Two of these pieces, joined at the wheel's mid-plane, form a front caster wheel for a robotic mower. The wheel turns on a fixed 6 mm steel axle that lies 40 mm above the ground, between fork legs 32.9 mm apart at the axle; the fork's crown is 44 mm above the axle. It carries 54 N, plus 95 N rearward when it jams against a kerb, and turns at about 110 rpm. It must roll and swivel on turf without cutting in, and keep mud out. 120,000 pieces are needed each year.

A solid wheel 30 mm wide would be heavy and slow to cool in the mould. I make it hollow, as two identical PA6 mouldings with 2.5 mm walls, welded along the mid-plane.

Each half has a peg 20 mm to one side of the axle and a socket 20 mm to the other. Turned face to face, each peg finds the other's socket, so one mould makes the whole wheel.

The pegs keep the halves from being spun or rubbed together, so they are welded by ultrasound. Flat joint faces would have nothing to start the melt, so rim and hub each have a pointed ridge, 0.6 mm high and 0.7 mm wide, along the middle of the joint face. It runs round the socket's half of the circle only, so that it meets the plain half of the other piece. Melted, it spreads over the 2.5 mm wall as a film of less than 0.1 mm, which hardly alters the play between the fork legs. Nylon damps the vibration, and foams in the weld if it is damp. So the horn is shaped to press on the rounded shoulder and the hub's end, and the halves are welded dry, soon after moulding.

The outer radius is 40 mm, and the tread's edge is rounded at 12 mm so that it slides over turf when the caster swivels. The hub stands 0.9 mm proud of the side and leaves about 0.5 mm to each fork leg, so the hub rubs there and not the wheel's face.

The bore is 6.24 mm at the outer end and opens slightly toward the joint for draft. So the axle bears only near the hub's two ends. Once they have worn by 0.05 mm, it bears on about 4 mm at each, and the load of 109 N over 6 × 8 mm is 2.3 MPa, still low enough for nylon on steel.

The part in CadQuery (millimetres):

```python
"""Caster half. Half of the hollow wheel; two are welded together, each peg in the other's socket.
The axle runs along z here, and the wheel's mid-plane is z = 0."""

import math
import cadquery as cq

CASTER_R = 40
TRIM_WALL = 2.5
DRAFT = 1
FINE_DRAFT = 0.6
CASTER_WIDE = 30
PIN_D = 6


def tan(degrees):
    return math.tan(math.radians(degrees))


def pin(d, z0, z1, at, draft):
    """A round boss or core pin that is d across at z0 and narrows toward z1 by its draft."""
    high = abs(z1 - z0)
    return cq.Workplane(obj=cq.Solid.makeCone(d / 2, d / 2 - high * tan(draft), high, cq.Vector(*at, z0), cq.Vector(0, 0, math.copysign(1, z1 - z0))))


r, half, bore = CASTER_R, CASTER_WIDE / 2, PIN_D / 2 + 0.12
section = (
    cq.Sketch()
    .polygon([(bore + 0.2, 0), (bore + 3, 0), (bore + 3.2, half - TRIM_WALL), (r - TRIM_WALL - 0.4, half - TRIM_WALL), (r - TRIM_WALL, 0), (r, 0), (r - 0.4, half), (bore + 3.5, half), (bore + 3, half + 0.9), (bore, half + 0.9), (bore + 0.2, 0)])
    .vertices(cq.selectors.NearestToPointSelector((r - 0.4, half, 0)))
    .fillet(12)
    .reset()
    .vertices(cq.selectors.NearestToPointSelector((r - TRIM_WALL - 0.4, half - TRIM_WALL, 0)))
    .fillet(12 - TRIM_WALL)
    .reset()
)
shell = (
    cq.Workplane("XZ")
    .placeSketch(section)
    .revolve(360, (0, 0, 0), (0, 1, 0))
    .union(pin(6.5, 0, half - 1, (20, 0), -DRAFT))
    .union(pin(4, 0, half - 1, (-20, 0), -DRAFT))
    .union(pin(2.9, 1, -3, (-20, 0), DRAFT))
    .cut(pin(3.05, -1, half - TRIM_WALL, (20, 0), FINE_DRAFT))
)
# Pointed ridges on rim and hub, which melt in the ultrasonic weld; they run round the socket's half only, and meet the other piece's plain half.
for middle in (r - TRIM_WALL / 2, bore + 1.6):
    ridge = (
        cq.Workplane("YZ")
        .polyline([(-middle - 0.35, 0), (-middle, -0.6), (-middle + 0.35, 0)])
        .close()
        .revolve(180, (0, 0, 0), (0, 1, 0))
    )
    shell = shell.union(ridge)

result = shell
```
